We need a guard for the cooling air inlet of a load bank. It sits behind a flap that stands open while a large fan runs inside.

- **Safety:** no finger, taken as 12 mm thick, may get through.
- **Air:** 3 m³/s, through at least 0.3 m² of free area.
- **Mounting face:** the flat back of a steel frame, 787 x 711 mm outside with rounded edges, round a window of 693 x 677 mm.
- **Latch:** behind that face a cam turns on a spindle that stands 12 mm back, 260 mm below the window's centre. It reaches 87 mm from the spindle's axis, and must turn freely.
- **Room:** 75 mm behind the face, then comes the fan's inlet.
- **Environment:** rain blows in when the flap is open.
- **Quantity:** 160 a year, without special tooling.

Fingers set the slot width: 10 mm stops a 12 mm finger. To keep the free area, the slots are long and the metal between them narrow. There are 60 x 5 slots of 10 x 120 mm, with 2.5 mm webs and 5 mm bridges. They give 300 x 0.0012 = 0.36 m², and the air passes at 3 / 0.36 = 8.3 m/s.

Four flanges make the sheet a pan 22 mm deep and 777 x 701 mm outside, whose rim is welded to the frame's back. The slotted face thus stands 8.5 mm clear of the latch's spindle. The cam's tip comes 260 + 87 = 347 mm below the window's centre, and the lower flange's inner side lies at 701 / 2 - 1.5 = 349 mm. That leaves 2 mm, so the pan is centred on the window to within 1 mm, and the weld there goes on the outside. The flanges also stiffen a sheet only 1.5 mm thick. Their corners keep gaps of about 2 mm, narrower than any slot, so they need no weld.

The screen is 304 stainless, laser cut and folded, then passivated. In mild steel the edges of all 300 slots would depend on paint to keep rust away.

CAD program (CadQuery, mm):

```python
"""End inlet screen. X runs across and Y up from the window's centre, Z outward; the frame's back is z = -26."""

import cadquery as cq

THIN = 1.5
SHEET = 2
GAP, LEAF_D = 3, 20
SEAL_T = 6
SEAL_SQUEEZE = 2
LIP_AT = LEAF_D + SEAL_T - SEAL_SQUEEZE
LIP_BACK = LIP_AT + SHEET
SCREEN_BACK, SLOT_W, SLOT_L, SLOT_WEB, SLOT_BRIDGE = 48, 10, 120, 2.5, 5
FLAP_W, FLAP_H = 780, 704


def channel(across, along, base, rim, t):
    """A sheet t thick with two flanges folded up along Y; the inside radius is t."""

    def trough(width, z, r):
        return (
            cq.Workplane("XY", origin=(0, 0, z))
            .box(width, along, rim - z, centered=(True, True, False))
            .edges("|Y and <Z")
            .fillet(r)
        )

    return trough(across, base, 2 * t).cut(trough(across - 2 * t, base + t, t))


def pan(w, h, base, rim, t):
    """A sheet with four flanges: w x h outside, its outer face at z = base, the flanges' edges at z = rim."""
    sides = channel(w, h - 4 * t, base, rim, t)
    ends = channel(h, w - 4 * t, base, rim, t).rotate((0, 0, 0), (0, 0, 1), 90)
    return sides.union(ends)


def screen(w, h, z, rim, border, t=THIN, slot_l=SLOT_L, web=SLOT_WEB):
    """A sheet of w x h on z with finger-safe air slots inside its border; its four flanges reach up to z = rim."""
    pitch_x, pitch_y = SLOT_W + web, slot_l + SLOT_BRIDGE
    slots = (
        cq.Workplane("XY", origin=(0, 0, z))
        .rarray(pitch_x, pitch_y, int((w - 2 * border) // pitch_x), int((h - 2 * border) // pitch_y))
        .rect(SLOT_W, slot_l)
        .extrude(t)
    )
    return pan(w, h, z, rim, t).cut(slots)


result = screen(FLAP_W - GAP, FLAP_H - GAP, -SCREEN_BACK, -LIP_BACK, 12)
```
